- Keeps three bare copper conductors apart at 400 V beneath two breakers; 200,000 a year. Tools may not have moving side cores.
- Datum: mid-length (x), front face (y), underside (z); all in mm.
- Conductors, 1.5 thick: centred at x −17.6, 0, 17.6 and z 11.05, 8.15, 5.25; backs at y 18. Each has two 4-wide pins, ±26.4 from its centre, rising at y 1.4–2.9 from a 1.8 inside bend, and a 2 x 2 notch in its back edge at −19.5, 18 or 19.5 from its centre.
- Cover: 102.6 x 1.3, its back at y 1.3, with 0.75-thick tongues 3 deep: upright at x ±48.08, z 4.35–11.95, and flat, 101.6 long, from z 1.4. Screens 1.8 deep continue upward.
- Breaker undersides: z 16.6, 105.6 long; no finger access.
- Copper at 90 °C; flame class V0. Fitters push up with 100 N; a fault spreads the conductors with 105 N.

Three flat conductors, one above another, ask for three channels, and a mould without side cores wants them all open to the front. I mould the housing in high-heat PC-ABS V0, Vicat 135 °C or more.

The channels are 2 mm high. Draft of 0.5° thickens the shelves from 0.9 mm just inside the mouth to 1.2 mm at the back, and closes the small crush ribs until they nip the strip by 0.045 mm a side. A key rib stands 1.7 mm off each back wall, so a wrong conductor stops 1.4 mm short.

Each pin rises in a well 4.6 mm wide, whose back is its stop, rounded to 1.8 mm to suit the bend. A rail behind the pins reaches the breakers and hides the pin roots. The hollow chin lies below the pins, so the push is in line with them.

Ridges 0.6 mm wide on deck, shelves, floor and posts melt into the cover when it is welded. That ties the shelves at the front against the fault load.

The part in build123d (millimetres):

```python
"""Housing."""

from math import radians, tan
from build123d import *

PITCH, PINS, PHASES = 17.6, 6, 3  # modular devices: 17.5 to 18 a pole
LENGTH = PINS * PITCH
SPAN = PHASES * PITCH  # between the two pins of a phase
DRAFT, SHUT_OFF = 0.5, 3  # degrees, on walls and where the mould's halves meet
SLOPE = tan(radians(DRAFT))
WALL, RIB, EDGE_R = 1.2, 1.0, 0.3
PLAY, PIN_PLAY, BAR_PLAY = 0.2, 0.1, 0.3  # at the tongues, before the pins, beside and behind a conductor
LEAD_IN, LEAD_L, LEAD_ANGLE = 0.15, 0.7, 30
DEPTH, HEIGHT = 19.5, 13.3
CHIN_Y, KNEE_Y, KNEE_Z = 5.2, 8.6, 3.1
BEAD_R = 0.5  # the bead runs the whole length of the back
GATE_PAD_D = 4.5  # the sprue stands here and is cut off level with the bead
DECK_Z = 13  # floor of the groove between cover and rail
RAIL_L, RAIL_Y, RAIL_DEPTH, TOP = 103.4, 8.4, 6, 16.6
WINDOW_W = 7.6
PAD_D, PAD_Z, PAD_PROUD, DIMPLE_D = 1.4, 14, 0.2, 0.7
MID_Z, TIER, SLOT_H = 8.15, 2.9, 2  # three tiers, sizes at the mouth
SLOT_END = DEPTH - WALL
BARS = [(-PITCH, MID_Z + TIER), (0, MID_Z), (PITCH, MID_Z - TIER)]  # x, z of spines L1 to L3
KEYS = [-19.5, 18, 19.5]  # a rib in each channel and a notch in its spine: no other conductor seats there
KEY_DEPTH = 2
POST_W = 1.2  # posts end the channels; their flat fronts take the ejectors and stop the weld
CRUSH_R, CRUSH_H, CRUSH_SPAN = 0.4, 0.15, 43  # ribs that guide a conductor and, by their draft, nip it
RIDGE_W, RIDGE_H = TIER - SLOT_H - 2 * LEAD_IN, 0.4  # energy directors of the ultrasonic weld
PIN_W = 4
STRIP_T = 1.5
BEND_R = 1.8
COVER_L = 102.6
COVER_T = 1.3
SEAM = 0.3
SEAT_L = COVER_L + 2 * SEAM
TONGUE_T = 0.75
SCREEN_L = 1.8  # a screen beside each end pin lengthens clearance and creepage to the open end
PIN_Y = COVER_T + PIN_PLAY
STOP_Y = PIN_Y + STRIP_T  # the pins' backs lie against deck and shelves here
BEND_Y = STOP_Y + BEND_R
WELL_W = PIN_W + 2 * BAR_PLAY
CHANNEL_L = SPAN + WELL_W
SLOT_L = CHANNEL_L + 2 * PITCH
END_CELL_X, END_CELL_H = SLOT_L / 2 + POST_W, 2 * TIER + SLOT_H
TONGUES = [(side * (END_CELL_X + PLAY + TONGUE_T / 2), MID_Z) for side in (-1, 1)]
ON_BASE = (Align.CENTER, Align.MIN)
OUTWARD = (Align.MIN, Align.CENTER)


def front_plane(y):
    """Sketch plane across the busbar at depth y, with x and z as its axes; it faces the front."""
    return Plane.XZ.offset(-y)


def extrude_drafted(depth, mode=Mode.ADD):
    """Extrude the last sketch toward the back (negative: the front), narrowing by the mould's draft."""
    prisms = extrude(amount=depth, dir=(0, 1, 0), mode=Mode.PRIVATE)
    way = Axis((0, 0, 0), (0, depth, 0))
    root = Plane(prisms.faces().sort_by(way)[0].center(), z_dir=way.direction)
    add([prism.draft(prism.faces().sort_by(way)[1:-1], root, DRAFT) for prism in prisms.solids()], mode=mode)


def symmetric(half):
    """Whole outline from its right half."""
    return half + [(-x, y) for x, y in reversed(half)]


def opening(width, y):
    """Plan of a recess that has this width at depth y and flares toward the front."""
    return symmetric([(width / 2 + y * tan(radians(SHUT_OFF)), 0), (width / 2, y)])


mouth = front_plane(COVER_T)
back_top = HEIGHT - DEPTH * SLOPE
sill = DECK_Z + RAIL_Y * SLOPE
pocket_h = TOP - RIB - sill
with BuildPart() as housing:
    # Body with its chin and the bead along the rear edge
    with BuildSketch(Plane.YZ) as side:
        Polygon((0, 0), (CHIN_Y, CHIN_Y * SLOPE), (KNEE_Y, KNEE_Z),
                (DEPTH, KNEE_Z + (DEPTH - KNEE_Y) * SLOPE), (DEPTH, back_top - 3 * BEAD_R),
                (DEPTH + BEAD_R, back_top - 2 * BEAD_R), (DEPTH + BEAD_R, back_top - BEAD_R * SLOPE),
                (0, HEIGHT), align=None)
        fillet(side.vertices().group_by(Axis.X)[-1], BEAD_R)
    extrude(amount=LENGTH / 2, both=True)
    draft(housing.faces().filter_by(Axis.X), Plane.ZX, DRAFT)
    ends = housing.faces().sort_by(Axis.X)
    fillet(ends[0].edges() + ends[-1].edges(), EDGE_R)

    # Gate pad in the middle of the back
    with BuildSketch(front_plane(DEPTH)), Locations((0, MID_Z)):
        Circle(GATE_PAD_D / 2)
    extrude_drafted(BEAD_R)

    # Seat of the cover, and the deck behind the pins
    with BuildSketch():
        Polygon(*opening(SEAT_L, COVER_T), align=None)
    extrude(amount=TOP, mode=Mode.SUBTRACT)
    with BuildPart(mode=Mode.SUBTRACT):
        with BuildSketch():
            Polygon(*opening(RAIL_L, RAIL_Y), align=None)
        extrude(amount=TOP)
        split(bisect_by=Plane((0, 0, DECK_Z), z_dir=(0, -SLOPE, 1)))

    # Rail: pockets, a rib and two windows behind each pin, an ejector pad at each end
    with BuildSketch(front_plane(RAIL_Y)), Locations((0, DECK_Z)):
        Rectangle(RAIL_L, TOP - DECK_Z, align=ON_BASE)
    extrude_drafted(RAIL_DEPTH)
    for width, count, depth in (RAIL_L - 2 * RIB, 1, RAIL_DEPTH - RIB), (WINDOW_W, PINS, RAIL_DEPTH):
        with BuildSketch(front_plane(RAIL_Y)), Locations((0, sill + pocket_h / 2)):
            with GridLocations(PITCH, 0, count, 1):
                Rectangle(width, pocket_h)
            with GridLocations(PITCH, 0, PINS, 1):
                Rectangle(RIB, pocket_h, mode=Mode.SUBTRACT)
        extrude_drafted(depth, Mode.SUBTRACT)
    pads = symmetric([(RAIL_L / 2 - RIB, PAD_Z)])
    with BuildSketch(front_plane(RAIL_Y + RAIL_DEPTH - RIB)), Locations(pads):
        Circle(PAD_D / 2)
    extrude_drafted(RIB - RAIL_DEPTH - PAD_PROUD)
    with BuildSketch(front_plane(RAIL_Y - PAD_PROUD)), Locations(pads):
        Circle(DIMPLE_D / 2)
    extrude_drafted(PAD_PROUD, Mode.SUBTRACT)

    # Channels with crush ribs in roof and floor, and cells that core out the rest
    with BuildSketch(mouth):
        with Locations((END_CELL_X, MID_Z)):
            Rectangle(SEAT_L / 2 - END_CELL_X, END_CELL_H, align=OUTWARD)
        mirror(about=Plane.YZ)
        with Locations((0, MID_Z)), GridLocations(0, TIER, 1, PHASES):
            Rectangle(SLOT_L, SLOT_H)
        with Locations(BARS), GridLocations(CHANNEL_L + POST_W, 0, 2, 1):
            Rectangle(POST_W, SLOT_H, mode=Mode.SUBTRACT)
        with Locations(BARS), GridLocations(CRUSH_SPAN, SLOT_H + 2 * (CRUSH_R - CRUSH_H), 2, 2):
            Circle(CRUSH_R, mode=Mode.SUBTRACT)
    extrude_drafted(SLOT_END - COVER_T, Mode.SUBTRACT)

    # A lead-in round each channel's mouth, and the key rib at its back
    with BuildSketch(mouth), Locations(BARS):
        Rectangle(CHANNEL_L + 2 * LEAD_IN, SLOT_H + 2 * LEAD_IN)
    extrude(amount=-LEAD_L, taper=LEAD_ANGLE, mode=Mode.SUBTRACT)
    with BuildSketch(front_plane(SLOT_END)), Locations([(x + key, z) for (x, z), key in zip(BARS, KEYS)]):
        Rectangle(RIB, SLOT_H)
    extrude_drafted(BAR_PLAY - KEY_DEPTH)

    # Weld ridges on deck and floor, whose ends show in the seams, and on shelves and end posts
    ridge = [(-RIDGE_W / 2, 0), (0, -RIDGE_H), (RIDGE_W / 2, 0)]
    for length, apart in (LENGTH - WALL, PHASES * TIER), (SLOT_L + POST_W, TIER):
        with BuildSketch(Plane.YZ), Locations((COVER_T, MID_Z)), GridLocations(0, apart, 1, 2):
            Polygon(*ridge, rotation=-90, align=None)
        extrude(amount=length / 2, both=True)
    with BuildSketch(Plane.XY.offset(MID_Z)), Locations((0, COVER_T)), GridLocations(SLOT_L + POST_W, 0, 2, 1):
        Polygon(*ridge, align=None)
    extrude(amount=PHASES * TIER / 2, both=True)

    # Notches in the deck for the cover's screens
    with BuildSketch(mouth) as notches, Locations(TONGUES):
        Rectangle(TONGUE_T + 2 * PLAY, HEIGHT, align=ON_BASE)
    extrude_drafted(SCREEN_L + PLAY, Mode.SUBTRACT)
    extrude(notches.sketch, LEAD_L, taper=-LEAD_ANGLE, mode=Mode.SUBTRACT)

    # Wells in which the pins rise; the back of each is the pin's stop, rounded to the bend
    with BuildPart(mode=Mode.PRIVATE) as well:
        with BuildSketch(mouth):
            Rectangle(WELL_W, HEIGHT, align=ON_BASE)
        extrude_drafted(BEND_Y - COVER_T)
        extrude(well.faces().sort_by(Axis.Y)[0], LEAD_L, taper=-LEAD_ANGLE)
        with BuildSketch(Plane.YZ), Locations((STOP_Y, STRIP_T / 2)):
            RectangleRounded(DEPTH, TOP, BEND_R, align=Align.MIN)
        extrude(amount=PIN_W, both=True, mode=Mode.SUBTRACT)
    with Locations([(x, 0, z) for x, z in BARS]), GridLocations(SPAN, 0, 2, 1):
        add(well.part, mode=Mode.SUBTRACT)

    # Hollow of the chin, open to the seam at each end
    with BuildPart(mode=Mode.SUBTRACT):
        with BuildSketch(mouth), Locations((0, WALL)):
            Rectangle(SEAT_L, KNEE_Z - WALL, align=ON_BASE)
        extrude_drafted(KNEE_Y)
        split(bisect_by=Plane((0, KNEE_Y, KNEE_Z), z_dir=(0, -KNEE_Z, KNEE_Y - CHIN_Y)).offset(WALL))

result = housing.part
```
